Four status lamps sit under the front of a notebook computer's palm rest, and this part closes the opening above them and lets their light out. Measured from the opening's centre and the deck surface, the opening is 36.2 x 4.2 mm with 1.6 mm corners, through a 1.5 mm wall. The lamps stand 10 mm apart along it, on a board whose face is 3.7 mm down and which hangs from ribs at 20 mm to each side.

The palm rest's front wall stands 0.9 mm ahead of the opening, and the closed lid comes to 1.5 mm above the deck. Palms brush over it all day; 200,000 are needed a year.

Light has to pass and skin rubs on it, so the lens is moulded in clear polycarbonate. Its body is 36 x 4 mm with 1.5 mm corners, which leaves 0.1 mm all round. It stands 0.2 mm proud of the deck, well under the closed lid.

A flange 1 mm thick and 34 mm long runs under the rear edge only, because the front wall leaves no room for one in front. It reaches 1.5 mm past the body, so the lens cannot come out upward, and it gives the adhesive a face on the underside of the wall. The flange ends 1.2 mm above the lamp board and 3 mm short of the ribs. The gate is on its rear edge, where nobody sees the mark.

Against a push from above only the adhesive holds it.

CAD program (FreeCAD, mm):

```python
"""Lens."""

import FreeCAD as App
import Part
from FreeCAD import Vector

WALL = 1.5
LENS = (36, 4)

lens = Part.makeBox(*LENS, WALL + 0.2, Vector(-LENS[0] / 2, -LENS[1] / 2, -WALL))
upright = [e for e in lens.Edges if e.BoundBox.ZLength > WALL]
lens = lens.makeFillet(1.5, upright)
lens = lens.fuse(
    Part.makeBox(LENS[0] - 2, 3.5, 1, Vector(-(LENS[0] - 2) / 2, 0, -WALL - 1))
).removeSplitter()

result = lens
Part.show(result)
```
